In a toy's gearbox the motor lies level, but the next wheel turns about an upright pin. One part must turn the drive through 90 degrees and pass it on. Heights are in mm above the boss it stands on.

- Pin: 2 across, fixed. The lid's boss is at 11.0.
- Motor pinion: 10 teeth, module 0.5, profile shift +0.35. Its axis crosses the pin's at 11.9, and its teeth reach from 3.6 to 9.5 out from the pin. This part turns at 1/3.2 of its speed.
- Next wheel: 36 teeth, module 0.5, shift -0.35, 11.5 away, from 3.8 to 6.4 high. It turns at 1/3.6 of this part's speed.
- Motor: 6,200 rpm in use, 1.9 mN m stalled.
- Greased, closed box. 100,000 a year.

The ratios set the teeth: 32 on a crown wheel above, and a 10-tooth pinion below with a shift of +0.35 to match the wheel it drives. Both are moulded in one piece of acetal, which runs on the steel pin without a bush.

At stall the pinion passes 1.9 × 3.2 = 6.1 mN m, or 2.4 N at its 2.5 mm pitch radius. Over 2.6 mm of mesh that is about 6 MPa, so strength isn't the problem.

The crown's disc is 1.6 mm thick and 18.5 mm across. Its teeth lie between 7.85 and 9.05 mm from the axis, within the motor pinion's reach. A 4.6 mm hub rises to 10.85 mm and leaves a gap of 0.15 mm under the lid, and a 3.9 mm hub under the small pinion sets its height. If the toy is turned over, the motor pinion stops the wheel before the lid does: the crown's flanks have 0.05 mm of play a side and slope by up to 0.67, so they close after 0.05 / 0.67 = 0.07 mm. That does no harm, as the pinion pushes the wheel back onto its boss when it drives. The bore is 2.1 mm.

The moulding gate sits in a notch 0.6 mm deep in the upper hub, so that its stub can't rub on the lid.

The part in CadQuery (millimetres):

```python
"""Crown gear. It turns about z, and the boss that it stands on is at z = 29.6."""

import math
import cadquery as cq

PLAY = 0.15  # between the upper hub and the lid's boss
LEAD_IN = 0.3  # chamfer at the lower mouth of the bore
SHAFT_D = 2
MODULE, SHIFT, BACKLASH, ADDENDUM, DEDENDUM, PRESSURE = 0.5, 0.35, 0.1, 1, 1.25, 20
RUN = 0.1
HUB_D = 4.6
RUN_BORE = SHAFT_D + RUN
PINION_N = 10
CROWN_N = 32
CROWN_PINION_N = 10
MOTOR_Z = 41.5
GEAR_FLOOR = 29.6
MIDDLE_Z = (33.4, 36)
CROWN_Z = (36.6, 38.2)
GEAR_TOP = 40.6
GATE_NOTCH_W, GATE_NOTCH_DEEP = 1.6, 0.6  # a notch in a gear's end sinks its gate below the thrust face


def upright(z0, z1, d):
    return cq.Workplane("XY", origin=(0, 0, z0)).circle(d / 2).extrude(z1 - z0)


def involute(angle):
    return math.tan(angle) - angle


def tooth_half_angle(teeth, shift, radius, module=MODULE):
    """Half the angle that an involute tooth fills at a radius, in radians. Most of the backlash comes off the wheel."""
    pressure, pitch = math.radians(PRESSURE), module * teeth / 2
    thick = module * (math.pi / 2 + 2 * shift * math.tan(pressure)) - BACKLASH * (0.5 - shift)
    return thick / 2 / pitch + involute(pressure) - involute(math.acos(min(pitch * math.cos(pressure) / radius, 1)))


def flank(teeth, shift, module=MODULE):
    """Points (radius, angle) up one flank of a tooth that stands on +x."""
    root, tip = module * (teeth / 2 + shift - DEDENDUM), module * (teeth / 2 + shift + ADDENDUM)
    radii = [root + (tip - root) * k / 5 for k in range(6)]
    return [(r, tooth_half_angle(teeth, shift, r, module)) for r in radii]


def spur(teeth, shift, z0, z1):
    points = flank(teeth, shift)
    profile = cq.Workplane("XY", origin=(0, 0, z0))
    for k in range(teeth):
        turn = 2 * math.pi * k / teeth
        up = [(r * math.cos(turn - a), r * math.sin(turn - a)) for r, a in points]
        down = [(r * math.cos(turn + a), r * math.sin(turn + a)) for r, a in points[::-1]]
        profile = profile.lineTo(*up[0]) if k else profile.moveTo(*up[0])
        profile = (
            profile.spline(up[1:], includeCurrent=True)
            .lineTo(*down[0])
            .spline(down[1:], includeCurrent=True)
        )
    return profile.close().extrude(z1 - z0)


def gate_notch(face):
    """From the bore outward, in an end face that looks along z."""
    top, bottom = face + 0.1, face - GATE_NOTCH_DEEP
    half = GATE_NOTCH_W / 2
    narrow = half - (top - bottom) * math.tan(math.radians(5))
    return (
        cq.Workplane("YZ")
        .polyline([(-half, top), (-narrow, bottom), (narrow, bottom), (half, top)])
        .close()
        .extrude(HUB_D)
    )


def crown_section(radius):
    """A tooth of the crown wheel: at each radius it is the rack that the motor's pinion rolls on."""
    rolling = radius * PINION_N / CROWN_N
    slope = math.tan(math.acos(MODULE * PINION_N / 2 * math.cos(math.radians(PRESSURE)) / rolling))
    half = rolling * (math.pi / PINION_N - tooth_half_angle(PINION_N, SHIFT, rolling)) - BACKLASH / 2
    depths = (MOTOR_Z - CROWN_Z[1] + 0.05, MODULE * (PINION_N / 2 + SHIFT - ADDENDUM) + 0.03)
    points = [(radius, min(half + (d - rolling) * slope, radius * math.pi / CROWN_N - 0.08), MOTOR_Z - d) for d in depths]
    corners = points + [(x, -y, z) for x, y, z in points[::-1]]
    return cq.Wire.makePolygon([cq.Vector(*p) for p in corners], close=True)


pitch = MODULE * CROWN_N / 2
tooth = cq.Solid.makeLoft([crown_section(pitch + more) for more in (-0.15, 0.45, 1.05)])
teeth = cq.Workplane("XY").polarArray(0, 0, 360, CROWN_N).eachpoint(lambda loc: tooth.moved(loc))

gear = (
    upright(GEAR_FLOOR, MIDDLE_Z[0], 3.9)
    .union(upright(*CROWN_Z, 2 * pitch + 2.5))
    .union(upright(CROWN_Z[0], GEAR_TOP - PLAY, HUB_D))
    .union(spur(CROWN_PINION_N, SHIFT, MIDDLE_Z[0] - 0.5, CROWN_Z[0]))
    .union(teeth)
    .cut(upright(25, 45, RUN_BORE))
)
gear = gear.faces("<Z").edges(cq.selectors.RadiusNthSelector(0)).chamfer(LEAD_IN)

result = gear.cut(gate_notch(GEAR_TOP - PLAY))
```
